This upright forms the left side, seen from behind, of a 900 mm high wall mirror for dry rooms; 5,000 are needed a year, and each must bear 230 N down and a 100 N tug off the wall at its hanger. Measured in from the outer edge, down from the top and forward from the rear face, it meets 40 x 20 mm cross members at 45 degrees at both ends, with two 8 x 30 mm dowels square across each joint, 18 and 28 mm in and 10 mm deep; a 4 mm pane, edge 34 mm in, back 3.2 mm deep, with a 1.3 mm pad before it; 20 x 3 mm retaining discs 33 mm in, 250 and 650 mm down, their 3 x 16 mm screws 28.5 mm in; and a 59 x 14 x 2 mm hanger plate 16.5 mm in, 98 mm down, with 3.5 x 16 mm screws 18 mm above and below centre. Behind the plate an 8 mm wall-screw head, reaching 6 mm deep, slides from 3.5 mm below centre to 6.75 mm above.

Solid oak with its grain lengthwise suits an upright that hangs a mirror from short wood screws. It is cut from moulding of the cross members' 40 x 20 mm section, so the mitres match.

The rebate starts 33 mm in, which gives the pane 1 mm of room. Its depth is the stack: 3.2 + 4 + 1.3 = 8.5 mm. That leaves a lip 7 mm wide and 11.5 mm thick.

Everything else is routed or bored from the back or the ends. The disc pockets are 21.5 mm across and 3.2 mm deep, so the discs sit level with the pane's back and 0.2 mm below the rear face. The plate's recess is 2.2 mm deep for the same reason, with 0.4 mm of play all round. Under it a slot 10 mm wide, 20 mm long and 7 mm deep clears the moving screw head.

Pilot holes of 2.1 and 2.5 mm stop 3.8 mm short of the front. Dowel holes are 16 mm deep, 1 mm more than half a dowel, for spare glue.

The model, in OpenSCAD:

```openscad
// Left stile: x = 0 is at mid-height, and the top end is at -x.

$fn = 96;

HEIGHT = 900;
DEPTH = 20;
FACE = 33;  // rear face of a member, from the outside to the rebate wall
LIP = 7;  // front lip that carries the glass
EDGE_R = 3;  // rounded edges
EDGE_BREAK = 1;  // chamfer on the rebate's rear edge
MITRE = 45;
SINK = 0.2;  // discs and plates lie below the rear face, clear of the wall
DOWEL_D = 8;
DOWEL_L = 30;
DOWEL_HOLE_DEPTH = DOWEL_L / 2 + 1;
DOWELS_FROM_OUTSIDE = [18, 28];
GLASS_T = 4;
DISC_T = 3;
DISC_OFFSET = 4.5;  // the screw stands off centre, toward the wood
POCKET_D = 21.5;
POCKET_DEPTH = DISC_T + SINK;
DISC_PITCH = 400;
STILE_DISCS = [-DISC_PITCH / 2, DISC_PITCH / 2];
PAD_T = 2;
PAD_SQUEEZE = 0.7;
REBATE_DEPTH = POCKET_DEPTH + GLASS_T + PAD_T - PAD_SQUEEZE;
PLATE_L = 59;
PLATE_W = 14;
PLATE_T = 2;
PLATE_FROM_TOP = 98;
PLATE_AT = HEIGHT / 2 - PLATE_FROM_TOP;
PLATE_SCREWS = [-18, 18];
ENTRY_D = 10;
ENTRY_AT = -3.5;
TRAVEL = 10;
SLOT_AT = ENTRY_AT + TRAVEL / 2;
RECESS_PLAY = 0.4;
RECESS_DEPTH = PLATE_T + SINK;
HEAD_ROOM_DEPTH = 7;  // slot in the wood for the wall screw's head
SCREW_L = 16;
DISC_PILOT_D = 2.1;
PLATE_PILOT_D = 2.5;
PILOT_DEPTH = SINK + SCREW_L;

up = -1;
eps = 0.01;

// Points of an edge's quarter round, clockwise from the angle start.
function quarter_round(centre, start, steps = $fn / 4) =
    [for (i = [0 : steps])
        let (a = start - 90 * i / steps)
        centre + EDGE_R * [cos(a), sin(a)]];

// The moulding's profile: x runs inward from the outside, y = 0 is the rear face.
module make_section() {
    width = FACE + LIP;
    polygon(concat(
        [
            [FACE - EDGE_BREAK, 0],
            [FACE, -EDGE_BREAK],
            [FACE, -REBATE_DEPTH],
            [width, -REBATE_DEPTH]
        ],
        quarter_round([width - EDGE_R, -DEPTH + EDGE_R], 0),
        quarter_round([EDGE_R, -DEPTH + EDGE_R], -90),
        quarter_round([EDGE_R, -EDGE_R], 180)
    ));
}

// The mitre at one end (-1 or 1) of a member, from its outer corner; z points out of the wood.
module mitre_plane(length, end) {
    mirror([end < 0 ? 1 : 0, 0, 0])
        translate([length / 2, 0, -DEPTH / 2])
            rotate([90, 0, 90 + MITRE])
                children();
}

// Cutter for a blind hole, down from z = 0.
module hole(d, depth) {
    translate([0, 0, -depth])
        cylinder(d = d, h = depth + eps);
}

// Cutter for a round-ended slot along x, down from z = 0.
module slot(length, d, depth) {
    translate([0, 0, -depth])
        linear_extrude(depth + eps)
            hull()
                for (side = [-1, 1])
                    translate([side * (length - d) / 2, 0])
                        circle(d = d);
}

// A mitred length of moulding along x: outside at y = 0, rear face at z = 0.
module make_member(length, discs) {
    difference() {
        rotate([90, 0, 90])
            linear_extrude(length + 2 * eps, center = true)
                make_section();

        for (end = [-1, 1])
            mitre_plane(length, end) {
                translate([-2 * FACE, -DEPTH, 0])
                    cube([4 * FACE, 2 * DEPTH, 2 * FACE]);
                for (y = DOWELS_FROM_OUTSIDE)
                    translate([y / cos(MITRE), 0, 0])
                        hole(DOWEL_D, DOWEL_HOLE_DEPTH);
            }

        for (x = discs) {
            translate([x, FACE, 0])
                hole(POCKET_D, POCKET_DEPTH);
            translate([x, FACE - DISC_OFFSET, 0])
                hole(DISC_PILOT_D, PILOT_DEPTH);
        }
    }
}

module recess() {
    translate([up * PLATE_AT, FACE / 2, 0])
        slot(PLATE_L + 2 * RECESS_PLAY, PLATE_W + 2 * RECESS_PLAY, RECESS_DEPTH);
}

module head_room() {
    translate([up * (PLATE_AT + SLOT_AT), FACE / 2, 0])
        slot(TRAVEL + ENTRY_D, ENTRY_D, HEAD_ROOM_DEPTH);
}

difference() {
    make_member(HEIGHT, STILE_DISCS);
    recess();
    head_room();
    for (x = PLATE_SCREWS)
        translate([up * (PLATE_AT + x), FACE / 2, 0])
            hole(PLATE_PILOT_D, PILOT_DEPTH);
}
```
